A robot's lift carriage runs on two vertical profile rails, and this column backs the one on the left, seen from the front, where the carriage runs. The rail is 28 mm wide and 744 mm long, starts 59 mm above the deck that the column stands on, and takes M8 screws at 80 mm pitch. Its two runner blocks are 60 mm wide, pass 6 mm clear of the rail's base, and load it with about 7 kN each, in either direction. The rail needs a straight edge on its outboard side to be pressed against. A side plate stands 60 mm outboard of the rail's centre. On the inboard side a shelf, 106 mm above the deck, pulls the column up with half of a 13 kN screw thrust. A fixed plate in front, 266 to 276 mm above the deck, blocks a cutter there. Yearly need: 120.

The rail needs a straight seat and solid threads, and both come from 80 x 30 mm flat bar in S235, sawn to 806 mm. It is welded into the frame first. The seat is milled afterwards together with the other rails' seats, since welding would pull a finished one out of line.

Milling takes 5 mm off where the rail sits and leaves 25 mm under it for ten M8 threads. The metal left outboard forms the shoulder. At 5 mm high it passes 1 mm under the runner blocks. Rolled bar of this thickness may be 1 mm over size, which would use up that gap, so the shoulder's top must be milled in the same clamping wherever it stands more than 5 mm above the seat.

The cutter cannot finish the seat down to the deck or behind the fixed plate. I therefore relieve the bar beforehand to 24 mm at its foot, below the rail, and over 66 mm behind that plate. The second relief lies between two screws, so every screw still clamps the rail on a milled seat.

The model, in FreeCAD:

```python
"""Far column. x runs up from the rail's middle, 431 above the deck; y runs outboard from the rail's centre, and z forward from the bar's back."""

import FreeCAD as App
import Part
from FreeCAD import Vector


def row(pitch, count, at=(0, 0)):
    """Points evenly spaced along x."""
    return [(at[0] + (k - (count - 1) / 2) * pitch, at[1]) for k in range(count)]


SPOT_FACE = 1  # milled off rolled plate where a ring, a flange or a runner block sits
PEDESTAL_H = 900
SEAT_H = 44
PILOT_H = 4
SLEW_H = 40
SEAT_Z = PEDESTAL_H - SPOT_FACE
SLEW_Z = SEAT_Z + SEAT_H
TURRET_Z, TURRET_T = SLEW_Z + SLEW_H - PILOT_H, 25
DECK = TURRET_Z + TURRET_T
RAIL_W = 28
RAIL_PITCH = 80
RAIL_SHOULDER = 5  # each rail is pressed against this milled edge
TURRET_HALF = 290
REACH_RAIL_Z = 1300
BED_T = 20
WALL_TOP = REACH_RAIL_Z - BED_T
LIFT_RAIL_X = 220
LIFT_RAIL_Z = 1435
LIFT_RAIL_L = 744
COLUMN_W, COLUMN_T, COLUMN_H = 80, 25, 806
CHEEK_T = 10
WALL_TIE_T = 10
WALL_TIE_Z = WALL_TOP - WALL_TIE_T
RUN_OUT, RUN_OUT_DEPTH = 66, 1  # a column is relieved for the cutter at its foot, and between two screws behind the fixed plate in front
COLUMN_IN = TURRET_HALF - CHEEK_T - COLUMN_W


def holes(face, points, d, depth):
    return [Part.makeCylinder(d / 2, depth, Vector(x, y, face - depth)) for x, y in points]


def rail_holes(length):
    return row(RAIL_PITCH, int((length - 18) // RAIL_PITCH) + 1)


def rail_seat(start, length, inner, outer, t):
    """A bar along x, from y = inner to outer, with a shoulder beside the rail."""
    top = t + RAIL_SHOULDER
    corners = [(inner, 0), (outer, 0), (outer, top), (RAIL_W / 2, top), (RAIL_W / 2, t), (inner, t)]
    points = [Vector(start, y, z) for y, z in corners]
    return Part.Face(Part.makePolygon(points + points[:1])).extrude(Vector(length, 0, 0))


RUN_OUTS = [(DECK - LIFT_RAIL_Z, -LIFT_RAIL_L / 2), tuple(x for x, _ in row(RUN_OUT, 2, (WALL_TIE_Z + WALL_TIE_T / 2 - LIFT_RAIL_Z, 0)))]  # from and to, above the rail's middle
hand = 1

bar = rail_seat(hand * (DECK - LIFT_RAIL_Z), hand * COLUMN_H, COLUMN_IN - LIFT_RAIL_X, COLUMN_IN + COLUMN_W - LIFT_RAIL_X, COLUMN_T)
for low, high in RUN_OUTS:
    corner = Vector(min(hand * low, hand * high), -COLUMN_W, COLUMN_T - RUN_OUT_DEPTH)
    bar = bar.cut(Part.makeBox(high - low, 2 * COLUMN_W, COLUMN_T, corner))
bar = bar.cut(holes(COLUMN_T, rail_holes(LIFT_RAIL_L), 8, COLUMN_T))

result = bar.removeSplitter()
Part.show(result)
```
